The stand that guides a furnace's crucible lift is bolted at its top to the underside of the furnace's baseplate. Both also stand on one welded frame, so a gap is left between them, nominally 3 mm. This piece fills it.

Datum: the furnace axis, x = 0, y = 0.

- The stand's head plate covers x -365 to -225 and y -150 to 150, with corners of 8.
- Above it the baseplate is solid within 95 of x -300, y 0. Round that, a 10 mm cover is welded in flush over the cooling water, and its seam crosses the shim's seat.
- Two M16 screws pass up through it at x -335, y ±55, each clamping with about 50 kN.
- The piece is pushed in from the -x side when both neighbours are already in place. The screws follow.
- It must not settle, or the guide rails lean.
- Dry air under a water-cooled plate.
- 200 a year.

Loose washers round the two screws would fill the gap too, but both screws lie near one edge, and the stand could tip about them. So the shim covers the whole head plate, 140 x 300 mm. The clamping force of 100 kN then averages about 2.4 MPa. The seam of the baseplate's cover must be ground flush there first, or the shim rocks on the bead.

Since the screws go in last, the holes can be closed circles of 17.5 mm; slots are not needed to slide the shim in.

Blanks are cut by laser from 3, 4 and 5 mm sheet. Once the gap is measured, the next thicker blank is ground down to it. Sheet of 3 mm alone would not do: the gap is as likely to come out wider than 3 mm as narrower, and the screws would then pull the stand out of line. I choose 304L because it can stay bare. A coat of paint on mild steel would creep under the screws and would be lost wherever the shim is ground.

CAD program (build123d, mm):

```python
"""Stand shim."""

from build123d import *

CLEAR = {4: 4.5, 6: 6.6, 8: 9, 10: 11, 12: 13.5, 16: 17.5, 20: 22, 24: 26}
CENTRE = ((0, 0),)


def grid(us, vs):
    return [(u, v) for u in us for v in vs]


def both(size, middle=0):
    return middle - size, middle + size


STAND_HEAD_SCREWS = grid([-335], both(55))
STAND_SHIM = 3  # ground to the gap that the welded frame leaves under the baseplate
STAND_BACK = -300
STAND_FACE = -225


def prism(sketch, a, b, axis="Z", mode=Mode.ADD):
    """Extrudes a sketch from a to b along an axis. It is drawn in (y, z) for X, (x, z) for Y and (x, y) for Z."""
    plane = {"X": Plane.YZ.offset(a), "Y": Plane.XZ.offset(-b), "Z": Plane.XY.offset(a)}[axis]
    extrude(plane * sketch, b - a, dir=plane.z_dir, mode=mode)


def oblong(u0, u1, v0, v1, r=0):
    with BuildSketch(mode=Mode.PRIVATE) as sketch:
        with Locations(((u0 + u1) / 2, (v0 + v1) / 2)):
            Rectangle(u1 - u0, v1 - v0)
        if r:
            fillet(sketch.vertices(), r)
    return sketch.sketch


def block(x0, x1, y0, y1, z0, z1, r=0, mode=Mode.ADD):
    prism(oblong(x0, x1, y0, y1, r), z0, z1, mode=mode)


def boss(d, a, b, at=CENTRE, axis="Z", mode=Mode.ADD):
    with BuildSketch(mode=Mode.PRIVATE) as sketch:
        with Locations(*at):
            Circle(d / 2)
    prism(sketch.sketch, a, b, axis, mode)


def bore(d, a, b, at=CENTRE, axis="Z"):
    boss(d, a, b, at, axis, Mode.SUBTRACT)


thickness = STAND_SHIM

with BuildPart() as part:
    block(STAND_BACK - 65, STAND_FACE, -150, 150, 0, thickness, 8)
    bore(CLEAR[16], 0, thickness, STAND_HEAD_SCREWS)

result = part.part
```
